Ten small wheels a year carry and guide the tracks of a 2.2 kg beach robot. Design that wheel.

Take the wheel's middle plane and axis as datum. A sealed 624 bearing (4 x 13 x 5 mm) sits centred on the plane. Its inner ring, 6.9 mm across, is clamped between an 8 mm spacer from the hull side, tapered to 6.4 mm where it meets the ring, and a 7 mm bolt head outside. Neither may touch the wheel.

The axis of a ground wheel is 20.6 mm above the ground, and the track under it is 5.6 mm thick. Guide horns on the track stand 9 mm apart, 4.5 mm each side of the plane.

Where the track turns round at the rear, a stalled motor loads the wheel with 83 N. Allow too for side pushes from the horns in turns. The bearing must not creep out. Damp salt air and sand are normal.

The axis height less the track's thickness fixes the radius at 15 mm. The horns leave 9 mm, so a wheel 8 mm wide has 0.5 mm on each side. Its edges are chamfered by 0.8 mm to ride in between them.

Acetal rod turns well, slides on nylon horns and takes up little water. Tread and bearing seat are cut in one chucking, so they run true to each other.

The seat is 12.92 mm for the 13 mm bearing, a light press. On the hull side, a 1.5 mm shoulder with a 10.5 mm hole stops the outer ring and clears the spacer by 1.25 mm all round. A press fit in plastic relaxes, and the horns push sideways, so the seat's mouth is swaged hot over the bearing. That lip is 0.7 mm thick and closes to 12.1 mm, 0.45 mm over the ring's edge.

The model, in build123d:

```python
"""Wheel."""

from build123d import *

WHEEL_D, WHEEL_W, WHEEL_LIP_D, WHEEL_SEAT_D, WHEEL_EDGE, SEAT_LEAD_IN = 30, 8, 10.5, 12.92, 0.8, 0.5
SWAGE_D, SWAGE_LIP_D, SWAGE_LIP_T = 13.9, 12.1, 0.7  # the seat's mouth is swaged hot over the bearing
BEARING_W = 5
UP = (Align.CENTER, Align.CENTER, Align.MIN)


def rims(part, group):
    return part.edges().filter_by(GeomType.CIRCLE).group_by(Axis.Z)[group].sort_by(SortBy.RADIUS)


def make_wheel_blank():
    with BuildPart() as wheel:
        Cylinder(WHEEL_D / 2, WHEEL_W)
        chamfer(wheel.edges().filter_by(GeomType.CIRCLE), WHEEL_EDGE)
        with Locations((0, 0, WHEEL_W / 2)):
            CounterBoreHole(WHEEL_LIP_D / 2, WHEEL_SEAT_D / 2, (WHEEL_W + BEARING_W) / 2)
        chamfer(rims(wheel, -1)[0], SEAT_LEAD_IN)
    return wheel.part


with BuildPart() as wheel:
    add(make_wheel_blank())
    with Locations((0, 0, BEARING_W / 2)):
        Cylinder(SWAGE_D / 2, SWAGE_LIP_T, align=UP)
        Cylinder(SWAGE_LIP_D / 2, SWAGE_LIP_T, align=UP, mode=Mode.SUBTRACT)
    with Locations((0, 0, BEARING_W / 2 + SWAGE_LIP_T)):
        Cylinder(SWAGE_D / 2, WHEEL_W, align=UP, mode=Mode.SUBTRACT)

result = wheel.part
```
